- Closes the propeller end of an oil-filled thruster pod and carries the shaft.
- Pod: 55 mm outside, bore 48.05 mm, with its mouth opened to 49.05 mm for the first 7 mm. Three M3 countersunk screws come in radially, 4.5 mm from the pod's end.
- Shaft: 8 mm. Two 608 bearings (22 × 7 mm) side by side, and a 22 × 7 mm lip seal on the sea's side.
- Thrust: 88 N, both ways.
- The oil stands up to 0.7 bar above the sea, at any depth to 350 m.
- A vane carrier centres on a neck of 26 mm, 8 mm long, and is held by three M3 screws on a radius of 16.5 mm.
- The motor's windings start 31.5 mm from the neck's outer end.
- 200 a year, in sea water.

Seal, bearings and pod must share one axis, so I turn the cap from 6061-T6 bar in two set-ups and hard anodise it with only the bearings' seat masked. The seal's seat meets the sea, and bare aluminium would pit there under the rubber, so it is anodised too, and bored larger by what the layer takes up.

From the sea inward there is a 22 mm seat for the seal, a 2.7 mm web bored to 18 mm, and a 22 mm seat for both bearings, closed by a circlip. The web takes thrust one way and the circlip the other; 88 N is little for either.

The spigot is 48 mm, with an O-ring of 2 mm cord in a groove that squeezes it 20%. Behind the groove the cap steps up to 49 mm for the radial screws. The pod's wider mouth thus lets the O-ring pass the screw holes without being cut. At 0.7 bar the oil pushes the cap off with 0.07 × 1,810 = 127 N. Thrust away from the pod adds 88 N, and the wave washer at the shaft's front bearing pushes the same way with 30 N, so three M3 share 245 N, or 82 N each, which is little for them.

The axial threads lie midway between the radial ones, so the holes can't meet. The cap ends at 30 mm, 1.5 mm short of the windings.

CAD program (OpenSCAD, mm):

```openscad
// Main tail cap.

$fn = 96;

PITCH = 0.5;  // ISO 261, M3
POD = 55;
MOTOR = 48;
NECK_D = 26;
NECK = 8;
FLANGE_END = 14;
TAIL_CAP_END = 30;
TAIL_SCREW_AT = 18.5;
VANE_SCREW_R = 16.5;
BEARING = [8, 22, 7];
BEARINGS_AT = [10, 17];
SEAL_DEPTH = 7.3;
WEB_BORE = 18;
POD_MOUTH = [0.5, 21];  // wider by this on the radius, up to this z: the O-ring passes the screw holes untouched
POD_GROOVE = [23.5, 2.7, 1.6];  // place, width, depth: an O-ring of 2, squeezed 20%
BOND = 0.05;
eps = 0.01;

TAIL_SCREWS = [30, 150, 270];
VANE_SCREWS = [90, 210, 330];
CLIP_GROOVE = [BEARINGS_AT[1] + BEARING[2], 1.1, 11.5];  // DIN 472, bore 22: place, width, radius

// A tapped hole up along z, its thread at the major diameter; depth is that of the thread.
module tapped(size, depth, pitch = PITCH) {
    r = (size - pitch) / 2;
    drilled = depth + 2 * pitch;
    rotate_extrude()
        polygon([[0, -eps], [size / 2, -eps], [size / 2, depth], [r, depth],
                 [r, drilled], [0, drilled + 0.6 * r]]);
}

// outside and inside: radius, z, both in rising z.
module make_turned(outside, inside) {
    rotate_extrude($fn = 192)
        polygon(concat(outside, [for (k = [len(inside) - 1 : -1 : 0]) inside[k]]));
}

r = POD / 2;
spigot = MOTOR / 2;
seat = BEARING[1] / 2;
z = POD_GROOVE[0];
wide = POD_GROOVE[1];
clip = CLIP_GROOVE[0];
clip_w = CLIP_GROOVE[1];
clip_r = CLIP_GROOVE[2];
root = (MOTOR + BOND) / 2 - POD_GROOVE[2];
step = spigot + POD_MOUTH[0];

module tail_cap_profile() {
    make_turned(
        [[NECK_D / 2 - 0.5, 0], [NECK_D / 2, 0.5], [NECK_D / 2, NECK],
         [r - 0.3, NECK], [r, NECK + 0.3], [r, FLANGE_END], [step, FLANGE_END],
         [step, POD_MOUTH[1] - 0.3], [spigot, POD_MOUTH[1] + 0.2],
         [spigot, z], [root, z], [root, z + wide], [spigot, z + wide],
         [spigot, TAIL_CAP_END - 1], [spigot - 0.6, TAIL_CAP_END]],
        [[seat + 0.4, 0], [seat, 0.8], [seat, SEAL_DEPTH],
         [WEB_BORE / 2, SEAL_DEPTH], [WEB_BORE / 2, BEARINGS_AT[0]], [seat, BEARINGS_AT[0]],
         [seat, clip], [clip_r, clip], [clip_r, clip + clip_w], [seat, clip + clip_w],
         [seat, TAIL_CAP_END - 0.8], [seat + 0.5, TAIL_CAP_END]]);
}

module tail_cap_holes() {
    for (a = TAIL_SCREWS)
        rotate([0, 0, a]) translate([step, 0, TAIL_SCREW_AT]) rotate([0, -90, 0])
            tapped(3, 6.3);
    for (a = VANE_SCREWS)
        rotate([0, 0, a]) translate([VANE_SCREW_R, 0, NECK])
            tapped(3, 6.5);
}

difference() {
    tail_cap_profile();
    tail_cap_holes();
}
```
